A coffee robot has to pick a 12 oz paper cup off the counter, hold it while milk is poured, and leave it for the guest, without any moving gripper.
- Cup: 110 mm high and 60 mm across at the foot. It widens evenly to 85.2 mm just under its rolled bead, which is 90.4 mm across. Full, it weighs 0.4 kg.
- The robot moves level toward the standing cup, then straight up, and sets it down in reverse.
- The part plugs into a pocket in the tool, 10.4 mm wide, 12.4 high and 16.5 deep, whose mouth is 50 mm from the cup's axis. An M3 screw enters from below, 8 mm inside the mouth.
- At its lowest, the pocket's middle is 30.8 mm above the counter.
- Milk and daily wiping. One per station, 200 a year.

The cup's own taper does the gripping. The fork passes round the cup low down, where it is narrow, and rises until the bead rests on its top edge.

The bore is 85.6 mm: it clears the cup under the bead and catches the bead by 2.4 mm along the ring. The ring is open over about 115°, which leaves a mouth of 73.6 mm. At the tool's lowest position the fork's top is 38.8 mm above the counter. The cup is 60 + 26 × 38.8 / 110 = 69.2 mm across there, so 2.2 mm remain on each side.

The walls stand upright, 4 mm thick and 14 high, which keeps the open ring stiff against the cup's weight. The ends are rounded by 5 mm so that they don't catch the card.

A tang of 10 x 12 mm, 16 mm long, fills the pocket and is tapped M3 from below. The full-height stem behind it makes a shoulder at the pocket's mouth. At 200 a year the fork is milled from 7075-T6 plate and anodised, so it wipes clean.

CAD program (CadQuery, mm):

```python
"""Cup fork. Its mouth is 73.6 wide. With its top 38.8 over the counter it slides round a standing cup, which is 69.2 across there,
and rises until the cup hangs by its bead; it leaves a cup the same way.
Z runs up the cup's axis from the fork's underside; CONE_END, CUP_Z and TANG_SCREW_Z count along the tool from the robot's flange."""

import math
import cadquery as cq

CONE_END = 81
CUP_Z = 131
FORK_R, FORK_H, FORK_T, FORK_GAP, FORK_BLEND, FORK_TIP = 42.8, 14, 4, 120, 3, 5
TANG_W = 10
TANG_H = 12
TANG_L = 16
TANG_SCREW_Z = 73


def polar(r, angle):
    return r * math.cos(math.radians(angle)), r * math.sin(math.radians(angle))


TANG_SHOULDER = CUP_Z - CONE_END
FORK_END = polar(FORK_R + FORK_T / 2, 180 - FORK_GAP / 2)[0] - FORK_T / 2 - 0.1


def fork_body():
    middle, outer = FORK_R + FORK_T / 2, FORK_R + FORK_T
    end = 180 - FORK_GAP / 2
    x, y = polar(middle, end)
    dx, dy = polar(FORK_T / 2, end + 90)
    arc = (
        cq.Workplane("XY")
        .moveTo(*polar(outer, -end))
        .threePointArc((outer, 0), polar(outer, end))
        .threePointArc((x + dx, y + dy), polar(FORK_R, end))
        .threePointArc((FORK_R, 0), polar(FORK_R, -end))
        .threePointArc((x + dx, -y - dy), polar(outer, -end))
        .close()
        .extrude(FORK_H)
    )
    tang = (
        cq.Workplane("XY")
        .box(TANG_SHOULDER + TANG_L - middle, TANG_W, FORK_H, centered=(False, True, False))
        .translate((middle, 0, 0))
    )
    return (
        arc.union(tang)
        .edges("|Z")
        .edges(cq.selectors.BoxSelector((FORK_R, -TANG_W, 0), (TANG_SHOULDER, TANG_W, FORK_H)))
        .fillet(FORK_BLEND)
    )


side = (
    cq.Workplane("XY")
    .box(CUP_Z, 4 * FORK_R, FORK_H, centered=(False, True, False))
    .edges("|Y")
    .fillet(FORK_TIP)
    .translate((FORK_END, 0, 0))
)
step = (
    cq.Workplane("XY")
    .box(2 * TANG_L, 2 * TANG_W, FORK_H, centered=(False, True, False))
    .translate((TANG_SHOULDER, 0, TANG_H))
)
tang_tap = cq.Workplane("XY").center(CUP_Z - TANG_SCREW_Z, 0).circle(3 / 2).extrude(TANG_H)

result = fork_body().intersect(side).cut(step).cut(tang_tap)
```
